- Turns with a roll of label web or liner on a vertical spindle. Heights are from the base plate's top.
- Fixed bearing housing: 44 diameter, up to 50.
- Turning shaft: 16 diameter, up to 85, with a flat 7 from the axis at height 70. On the liner's reel a motor turns the hub through it, with 0.85 N m at most.
- Roll: 76.2 bore, standing on a 3 mm disc whose underside is at 23. The disc has three M3 screws on an 88 circle.
- Two bowed spring strips, 9.5 wide, grip the bore from opposite sides. Each seats 32.5 from the axis, is fixed by M3 at 112 and runs 75 down from there.
- Brake shoe: bears on a 100 diameter rim, from 1.5 to 9.5 high, with 2 N m.
- Inductive switch: below, 41 from the axis; must see six pulses a turn.
- Stem above: stands at 122 on a 20 bore, held by a central M8 screw reaching down to 111.
- Roll weight 80 N; 120 a year.

The bearing housing stands where the roll must sit, so the hub is a bell over it. A 48 bore clears the housing by 2 all round and by 3 on top, and the housing's top lies inside the roll.

Above the bell a 16 bore takes the shaft. An M6 set screw on the flat carries the motor's 0.85 N m as 0.85 / 0.007 = 121 N. The brake's 2 N m goes from the rim through the hub to the roll, and doesn't load the screw.

The core seat is 75, which leaves 0.6 a side for the 76.2 core, with a chamfer 2 mm deep and 4 mm high to start it. Two slots, 10 wide and 5 deep, sink the spring strips. The 100 drum below is both brake rim and seat for the disc. Six blind holes under it, 10 in diameter, give the switch its pulses without cutting the rim.

A 20 pilot centres the stem, around the M8 thread.

It is turned from 6061 in two chuckings. Bore and drum are cut with the core seat held in soft jaws, so all run true. Then the slots are milled.

The part in build123d (millimetres):

```python
"""Reel hub."""

import math
from build123d import *

PITCH = {3: 0.5, 4: 0.7, 5: 0.8, 6: 1, 8: 1.25, 9.73: 0.907, 10: 1.5, 12: 1.75, 14: 1.5, 16: 2}  # 9.73 is G1/8, M14 is fine
SLIP = 0.03  # comes off a shaft that is pushed into a reamed or bored seat
UP = (0, 0, 1)
DOWN = (0, 0, -1)
FRONT = (1, 0, 0)


def ring(d, count, start=0):
    return [polar(d / 2, start + 360 * k / count) for k in range(count)]


def polar(r, angle):
    return r * math.cos(math.radians(angle)), r * math.sin(math.radians(angle))


HOUSING_D = 44
HOUSING_Z = (-18, 50)
SPINDLE_D = 16
SPINDLE_Z = (-40, 85)
SET_SCREW_Z = 70
HUB_D, DRUM_D, DRUM_Z, HUB_TOP, DISC_BOLTS = 75, 100, (2, 23), 122, ring(88, 3)  # the hub takes a 76.2 label core
COUNT_RING, COUNT_HOLES, COUNT_HOLE = 82, 6, (10, 6)  # holes under the drum; few pulses a label mean a full roll
STEM_THREAD = 22
LEAF_Z, LEAF_SLOT, LEAF_SINK = 112, 10, 5  # two bowed leaves in each hub grip the core with 22 N each
LEAF_FOOT = 7
LEAF_RAMP = 34
LEAF_RUN = (-3 * LEAF_FOOT, LEAF_FOOT + 2 * LEAF_RAMP + 3)  # the slot, down from the leaf's screw
PILOT_D = 20
PILOT_H = 6


def sites(way, level, points):
    """Places on a face that looks along way; the points give the two other coordinates, in x, y, z order."""
    k = [abs(v) for v in way].index(1)
    across = (0, 1, 0) if k == 0 else (1, 0, 0)
    return [Plane((*p[:k], level, *p[k:]), x_dir=across, z_dir=way).location for p in points]


LEAF_SITES = [Plane((0, side * (HUB_D / 2 - LEAF_SINK), LEAF_Z), x_dir=DOWN, z_dir=(0, side, 0)).location for side in (-1, 1)]
HIGH = (Align.CENTER, Align.CENTER, Align.MAX)


def drilled(places, d, depth):
    with Locations(*places):
        Cylinder(d / 2, depth, align=HIGH, mode=Mode.SUBTRACT)


def tapped(places, d, depth):
    """A blind thread, with the tap drill three pitches deeper."""
    drilled(places, d, depth)
    drilled(places, round(d - PITCH[d], 1), depth + 3 * PITCH[d])


def outline(points, plane=Plane.XY, radius=0):
    with BuildSketch(plane) as sketch:
        with BuildLine():
            Polyline(*points, close=True)
        make_face()
        if radius:
            fillet(sketch.vertices(), radius)
    return sketch.sketch


def turned(*steps):
    """Half section of a round piece, as (diameter, z)."""
    return outline([(d / 2, z) for d, z in steps], Plane.XZ)


def limb(a, b, width):
    """A round-ended bar from a to b, inside a sketch."""
    with Locations(((a[0] + b[0]) / 2, (a[1] + b[1]) / 2)):
        SlotCenterToCenter(math.dist(a, b), width, rotation=math.degrees(math.atan2(b[1] - a[1], b[0] - a[0])))


(low, shelf), room, top, pilot = DRUM_Z, HOUSING_Z[1] + 3, HUB_TOP + PILOT_H, PILOT_D - SLIP
with BuildPart() as hub:
    revolve(turned((HOUSING_D + 5, low), (DRUM_D - 1, low), (DRUM_D, low + 0.5), (DRUM_D, shelf), (HUB_D, shelf), (HUB_D, HUB_TOP - 4), (HUB_D - 4, HUB_TOP), (pilot, HUB_TOP), (pilot, top - 0.5), (pilot - 1, top),
                   (8, top), (8, top - STEM_THREAD), (6.8, top - STEM_THREAD), (6.8, SPINDLE_Z[1]), (SPINDLE_D, SPINDLE_Z[1]), (SPINDLE_D, room + 0.5), (SPINDLE_D + 1, room), (HOUSING_D + 4, room), (HOUSING_D + 4, low + 0.5)), Axis.Z)
    for site in LEAF_SITES:
        with BuildSketch(Plane(site)):
            limb((LEAF_RUN[0], 0), (LEAF_RUN[1], 0), LEAF_SLOT)
        extrude(amount=LEAF_SINK, mode=Mode.SUBTRACT)
    tapped(LEAF_SITES, 3, 7)
    tapped(sites(UP, shelf, DISC_BOLTS), 3, 8)
    drilled(sites(DOWN, low, ring(COUNT_RING, COUNT_HOLES, 30)), *COUNT_HOLE)
    with Locations(*sites(DOWN, low + COUNT_HOLE[1], ring(COUNT_RING, COUNT_HOLES, 30))):  # the drill's point
        Cone(0.25, COUNT_HOLE[0] / 2, 0.28 * COUNT_HOLE[0], align=HIGH, mode=Mode.SUBTRACT)
    drilled(sites(FRONT, HUB_D / 2, [(0, SET_SCREW_Z)]), 6, HUB_D / 2)

result = hub.part
```
